Needed: the lower skin of a turning welding table, 12 a year.

- Datum: table axis, and the machined underside of the table's bearing seat as level 0.
- Seat: a ring from radius 505 to 570 mm, 30 mm high, welded to this part.
- Rim: an upright skirt from radius 968 to 980 mm stands on it. The table's top edge has a radius of 1,000.
- Fixed guards below reach level 0, outside the seat.
- Six clamp-bolt channels, 60 deg apart, hang under the table's face. They are 70 mm wide inside and end at radius 860; the slots above run on to 930. Bolt heads enter, and dirt leaves, at these outer ends.
- The table carries 15 t, level or upright.
- Spatter and grinding dust.

The skin closes the space between face, seat and skirt, so that the table resists bending and twist as a box. It sits far from the face, where thin plate already works well. I choose 12 mm S355; it weighs about 194 kg.

The disc is 2,000 mm across. It stands 20 mm outside the skirt, which gives the weld a ledge and matches the table's upper edge. The underside lies 5 mm above the seat's, so the guards stay clear and the seat can be faced without touching the skin.

The central hole takes the seat's 1,140 mm diameter, with a 1.5 mm root gap and four 20 mm lands that centre it. Six 110 mm holes at radius 900 open below the channels' ends. A square head as wide as the channel measures 70 x √2 = 99 mm across corners, and passes. All is cut from plate in one setting.

The part in build123d (millimetres):

```python
"""Table bottom. Here z = 0 is its own underside, 5 mm above the brief's level 0."""

from math import cos, degrees, radians, sin
from build123d import *

GAP = 0.1
FIT_UP, LANDS, LAND_W = 1.5, 4, 20  # root gap where a torch-cut edge is boxed in; a hole keeps short lands, which are dressed to fit
TABLE_D = 2000
TABLE_BOTTOM_T = 12
TABLE_SEAT_R = (505, 570)
SLOTS = 6
HAND_HOLE_D = 110
HAND_HOLE_R = 900


def ring(inner_r, outer_r, arc=360):
    """A ring, or a sector of one that is centred on +x."""
    with BuildSketch() as sketch:
        if arc == 360:
            Circle(outer_r)
            Circle(inner_r, mode=Mode.SUBTRACT)
        else:
            with BuildLine():
                outer = CenterArc((0, 0), outer_r, -arc / 2, arc)
                inner = CenterArc((0, 0), inner_r, -arc / 2, arc)
                Line(inner @ 0, outer @ 0)
                Line(inner @ 1, outer @ 1)
            make_face()
    return sketch.sketch


def circle_of(pcd, count, start=0):
    """Points on a pitch circle."""
    return [(pcd / 2 * cos(radians(start + 360 * k / count)), pcd / 2 * sin(radians(start + 360 * k / count))) for k in range(count)]


def holes(points, d):
    """Through holes along z."""
    with Locations(*points):
        Hole(d / 2)


def weld_hole(at, d, thickness):
    """Torch-cut for a boss, eye or ring of that diameter: a root gap all round, but for the lands that centre it."""
    holes([at], d + 2 * GAP)
    with BuildSketch() as gaps:
        with Locations(at), PolarLocations(0, LANDS, 180 / LANDS):
            add(ring(d / 2 - FIT_UP, d / 2 + FIT_UP, 360 / LANDS - degrees(2 * LAND_W / d)))
    extrude(gaps.sketch, thickness, mode=Mode.SUBTRACT)


STANDS = (Align.CENTER, Align.CENTER, Align.MIN)

with BuildPart() as part:
    Cylinder(TABLE_D / 2, TABLE_BOTTOM_T, align=STANDS)
    weld_hole((0, 0), 2 * TABLE_SEAT_R[1], TABLE_BOTTOM_T)
    holes(circle_of(2 * HAND_HOLE_R, SLOTS), HAND_HOLE_D)

result = part.part
```
